A robot's head has a diffusing band round its back and sides, to be lit from inside by LED tape. This part holds the tape.

The datum is midway between the tops of two M4 posts, which stand 99 mm to each side and are level on top.

- The band's middle line is 66 mm behind and 20 mm above the datum at the back. It falls evenly forward, to 53 mm below the datum at 216 mm ahead, where the band runs out to a tip on each side.
- Its inner face is about 185 to 205 mm out at the sides and rounds the rear corners.
- The tape is self-adhesive, 10 mm wide and 730 mm long, weighs 20 g, and must face the band throughout. It bends only across its face.
- The only load is the tape and the jolts of a slow indoor robot.
- Yearly number: 3,000.

The tape bends only one way, so it needs a surface that is straight across its width. A hoop of sheet strip gives that. The strip is 2 mm aluminium, 16 mm high, which leaves 3 mm above and below the tape.

The band falls 73 mm over 282 mm, about 14.5 degrees. I tilt the whole hoop by 15 degrees, so the strip stays straight and no twist is needed. Four bends take it round the back: a rear length, two slanting corners and two straight sides. The sides end level with the band's tips, 216 mm ahead of the datum, so the tape can face the band out to both tips. A strip only as long as the 730 mm of tape would end 30 mm short of them, and the tips would be lit at a slant and look dimmer.

The strip's bends have an outer radius of only 4 mm. LED tape is commonly rated for 20 mm or more, and a tighter bend can crack its solder joints. So the tape must be ordered in five lengths, with a wire link of about 10 mm over each bend. The strip measures 792 mm round its outside; less the four links, that takes 752 mm of tape. I ask the tape's designer for these 22 mm more, as 730 mm would stop 11 mm short of each end.

Two feet, 14 mm wide, are part of the same blank. They are bent by 105 degrees from the lower edge, so they lie level on the posts although the hoop leans. Each has a 4.5 mm hole. They are bent last, with a narrow punch, between the hoop's corners.

The model, in FreeCAD:

```python
"""Light carrier. Holds the LED tape behind the whole length of the light band.

+Y is forward and +Z is up; the brief's datum lies at (0, -146, 1022).
"""

import math
import FreeCAD as App
import Part
from FreeCAD import Vector

SIDES = (-1, 1)
X = Vector(1, 0, 0)
Z = Vector(0, 0, 1)
CLEAR = {2.9: 3.4, 3: 3.4, 3.5: 4.1, 4: 4.5, 4.2: 4.8, 5: 5.5, 6: 6.6}  # clearance holes
SHEET = 2
HEAD_Z = 940
SPACER_L = 80
LIGHT_SCREW, LIGHT_REAR, LIGHT_FALL, LIGHT_H = (99, -146), -184, 15, 16  # the carrier falls forward with the light band
LIGHT_PLAN = [(113, 0), (168, 74), (168, 265)]  # the sides end level with the band's front tips


def drill(shape, d, points, way=Z, reach=8):
    """Holes that go so far to each side of their points."""
    return shape.cut([Part.makeCylinder(d / 2, 2 * reach, p - way * reach, way) for p in points])


def at_height(points, z):
    return [Vector(p[0], p[1], z) for p in points]


def both(points):
    """Points on the right, and their mirror images."""
    return [(s * p[0], *p[1:]) for s in SIDES for p in points]


def wing(plane, at, heading, width, length, angle, t):
    """Bends a flange from the edge of a sheet that lies on the plane, at an inside radius of t. heading: outward, in degrees from the plane's X."""
    edge = plane * App.Placement(Vector(*at), App.Rotation(Z, heading - 90))
    lift = Vector(0, 0, 2 * t if angle > 0 else -t)
    section = Part.Face(Part.makePolygon([
        Vector(-width / 2, 0, 0), Vector(width / 2, 0, 0),
        Vector(width / 2, 0, t), Vector(-width / 2, 0, t), Vector(-width / 2, 0, 0)]))
    bend = section.revolve(lift, X * math.copysign(1, angle), abs(angle))
    flange = edge * App.Placement(Vector(0, 0, 0), App.Rotation(X, angle), lift)
    plate = Part.makeBox(width, length, t, Vector(-width / 2, 0, 0))
    return [bend.transformed(edge.toMatrix()), plate.transformed(flange.toMatrix())]


def rounded(points, radius):
    """The edges of a polyline with rounded corners."""
    edges, start = [], points[0]
    for a, b, c in zip(points, points[1:], points[2:]):
        back, on = (a - b).normalize(), (c - b).normalize()
        half = back.getAngle(on) / 2
        first = b + back * (radius / math.tan(half))
        last = b + on * (radius / math.tan(half))
        crown = b + (back + on).normalize() * (radius / math.sin(half) - radius)
        edges += [Part.LineSegment(start, first).toShape(), Part.Arc(first, crown, last).toShape()]
        start = last
    return edges + [Part.LineSegment(start, points[-1]).toShape()]


LIGHT_SCREWS = both([LIGHT_SCREW])
LIGHT_Z = HEAD_Z + SHEET + SPACER_L
LIGHT = App.Placement(Vector(0, LIGHT_REAR, LIGHT_Z + 2 * SHEET), App.Rotation(X, -LIGHT_FALL)) * App.Placement(Vector(0, -2 * SHEET, 0), App.Rotation())  # through the carrier's lower edge
LIGHT_BACK = LIGHT * App.Placement(Vector(0, 0, 0), App.Rotation(X, -90))


def light_hoop(middle, t, low, high):
    """A band behind the light band whose middle lies so far outside the carrier's middle."""
    (rear, _), (wide, knee), (_, front) = LIGHT_PLAN
    turn, out = math.atan2(knee, wide - rear), middle - SHEET / 2
    rails = []
    for grow in (out - t / 2, out + t / 2):
        right = [
            Vector(rear + grow * math.tan(turn / 2), -grow, low),
            Vector(wide + grow, knee - grow * math.tan(math.pi / 4 - turn / 2), low),
            Vector(wide + grow, front, low),
        ]
        left = [Vector(-p.x, p.y, low) for p in right[::-1]]
        rails.append(rounded(left + right, 2 * SHEET + grow))
    inner, outer = rails
    left_end, right_end = [
        Part.makeLine(*[Vector(s * (wide + out + e * t / 2), front, low) for e in SIDES])
        for s in SIDES
    ]
    profile = Part.Face(Part.Wire([*inner, right_end, *outer[::-1], left_end]))
    return profile.extrude(Z * (high - low)).transformed(LIGHT.toMatrix())


carrier = light_hoop(0, SHEET, 0, LIGHT_H)
for x, y in LIGHT_SCREWS:
    carrier = carrier.fuse(wing(LIGHT_BACK, (x, 0, 0), 90, 14, y + 8 - LIGHT_REAR, 90 + LIGHT_FALL, SHEET))
carrier = drill(carrier.removeSplitter(), CLEAR[4], at_height(LIGHT_SCREWS, LIGHT_Z))

result = carrier
Part.show(result)
```
